Magnets are glued onto a 100.9 mm rotor in five rows of eight. This part goes between two rows and sets where the magnets of both lie, so the fitter needs no gauge.

Each magnet covers 38 degrees of a 45-degree pitch, is 28.5 long, and has diameters of 101 inside and 109 outside. Rows repeat every 30 mm along the axis. Each row must stand 2 degrees round from the last, which smooths the torque. A tensioned band is wound over the magnets afterwards and must not press on this part.

The rotor runs at 4,500 rpm and about 110 C. The part must not conduct flux from magnet to magnet. We need 12,000 a year, four to a motor.

The row pitch leaves 30 − 28.5 = 1.5 mm, so the body is a ring 1.5 thick. Eight teeth on each face reach 4 mm into the gaps between magnets. The teeth of one face are turned 2 degrees against those of the other, which builds the stagger into the part.

A gap between magnets is 6.2 mm wide at its foot. The teeth are 5.9 wide at the root and taper by 1.5 degrees, so magnets drop in easily and still sit within a few tenths.

The ring's bore of 101.3 slides over the rotor. Its outside is 107.3, which is 0.85 below the magnets' surface, so the band never touches it.

At 12,000 a year moulding is the obvious route. Glass-filled PPS is non-magnetic. Above about 90 C it loses a good part of its stiffness, but what is left at 110 C is ample here: the ring carries only its own pull at 4,500 rpm, about 2 MPa. The mould parts at one face of the ring.

The part in CadQuery (millimetres):

```python
"""Magnet spacer. It lies between two rows of magnets; its teeth stand in the gaps of both, and set their pitch and their stagger."""

import math
import cadquery as cq

STACK_L = 150
POLES, MAGNET_RINGS, MAGNET_STAGGER = 8, 5, 2
MAGNET_L = 28.5
SPACER_BORE, SPACER_WALL, SPACER_TOOTH_L, SPACER_TOOTH_ARC = 101.3, 3, 4, 6.7
MAGNET_PITCH = STACK_L / MAGNET_RINGS
SPACER_T = MAGNET_PITCH - MAGNET_L


def slope(length, angle):
    return length * math.tan(math.radians(angle))


outside = SPACER_BORE + 2 * SPACER_WALL
half = slope(SPACER_BORE / 2, SPACER_TOOTH_ARC / 2)
spacer = cq.Workplane("XY").circle(outside / 2).circle(SPACER_BORE / 2).extrude(SPACER_T)

# each tooth is a tapered bar, cut to length by a rim with tapered walls
inset = slope(SPACER_TOOTH_L, 1.5)
rim = (
    cq.Workplane("XZ")
    .polyline([
        (SPACER_BORE / 2 + 0.1, 0),
        (outside / 2 - 0.1, 0),
        (outside / 2 - 0.1 - inset, SPACER_TOOTH_L),
        (SPACER_BORE / 2 + 0.1 + inset, SPACER_TOOTH_L),
    ])
    .close()
    .revolve(360, (0, 0, 0), (0, 1, 0))
    .rotate((0, 0, 0), (0, 0, 1), 180)  # keeps the seam out of the tooth
)
tooth = (
    cq.Workplane("YZ")
    .workplane(offset=SPACER_BORE / 2 - 2 * SPACER_WALL)
    .polyline([(-half, 0), (half, 0), (half - inset, SPACER_TOOTH_L), (inset - half, SPACER_TOOTH_L)])
    .close()
    .extrude(4 * SPACER_WALL)
    .intersect(rim)
)

for k in range(POLES):
    upper = tooth.rotate((0, 0, 0), (0, 0, 1), MAGNET_STAGGER / 2 + k * 360 / POLES)
    # half a turn about x puts the lower teeth at the opposite stagger
    lower = upper.rotate((0, 0, 0), (1, 0, 0), 180)
    spacer = spacer.union(upper.translate((0, 0, SPACER_T))).union(lower)

result = spacer
```
